- In a small glass tap, lies between the barrel's end and an O-ring that a nut squeezes. When the plug is turned, the O-ring must not drag on the barrel, which could loosen the nut.
- All sizes are about the plug's axis.
- Barrel: flat glass end, 14 mm outside, with an opening of 7.4 mm.
- The plug's stud passes through: 6 mm diameter, with one flat 2.2 mm from the axis.
- O-ring: 6 mm inside, 10 mm outside.
- The nut is 14 mm across.
- Motion: a quarter turn to open and another to close, under the nut's steady pressure.
- Hexane, acetone or ethanol may reach it if the tap weeps.
- 1,800 a year.

If the O-ring lay on the glass, each turn of the plug would drag it, and the drag could unscrew the nut. So the washer is keyed to the stud: its hole has a flat 2.3 mm from the axis, 0.1 mm clear of the stud's own. Washer, O-ring and nut then turn together, and the sliding takes place between washer and glass.

PP slides on glass without grease and bears the odd drop of solvent. The part is flat, so it is die-cut from 2 mm sheet, and the keyed hole costs no extra step.

The hole is 6.2 mm wide, which lets the washer slip over the 6 mm stud. Outside it measures 13 mm: it reaches 1.5 mm past the O-ring and stays 0.5 mm inside the barrel's 14 mm outline. The narrowest web, at the hole's corners, is 2.6 mm. That is more than the sheet's thickness, so the die doesn't distort it.

CAD program (build123d, mm):

```python
"""Tap washer."""

from math import acos, hypot, sin, tan
from build123d import *

TAP_WASHER = (13, 6.2, 2)
STUD_FLAT, WASHER_PLAY = 2.2, 0.1
UP = (Align.CENTER, Align.CENTER, Align.MIN)


def rounded(points):
    """Turns each corner (u, v, radius) into a line and an arc (u, v, u on the way, v on the way)."""
    out = []
    for i, p in enumerate(points):
        if len(p) != 3:
            out.append(p)
            continue
        at = Vector(p[:2])
        a, b = ((Vector(points[k % len(points)][:2]) - at).normalized() for k in (i - 1, i + 1))
        half = acos(a.dot(b)) / 2
        start, end, mid = at + a * (p[2] / tan(half)), at + b * (p[2] / tan(half)), at + (a + b).normalized() * (p[2] / sin(half) - p[2])
        out += [(start.X, start.Y), (end.X, end.Y, mid.X, mid.Y)]
    return out


def outline(points, plane=Plane.XZ):
    """The face inside a closed row of points, corners and arcs."""
    points = rounded(points)
    edges = [Edge.make_three_point_arc(a[:2], b[2:], b[:2]) if len(b) == 4 else Edge.make_line(a[:2], b)
             for a, b in zip(points, points[1:] + points[:1]) if hypot(a[0] - b[0], a[1] - b[1]) > 1e-6]
    return plane * Face(Wire(edges))


WASHER_HOLE = [(x * TAP_WASHER[1] / 2, *rest) for x, *rest in
               ((1, -STUD_FLAT - WASHER_PLAY), (1, TAP_WASHER[1] / 2, 3), (-1, TAP_WASHER[1] / 2, 3), (-1, -STUD_FLAT - WASHER_PLAY))]

with BuildPart() as part:
    Cylinder(TAP_WASHER[0] / 2, TAP_WASHER[2], align=UP)
    extrude(outline(WASHER_HOLE, Plane.XY), TAP_WASHER[2], both=True, mode=Mode.SUBTRACT)

result = part.part
```
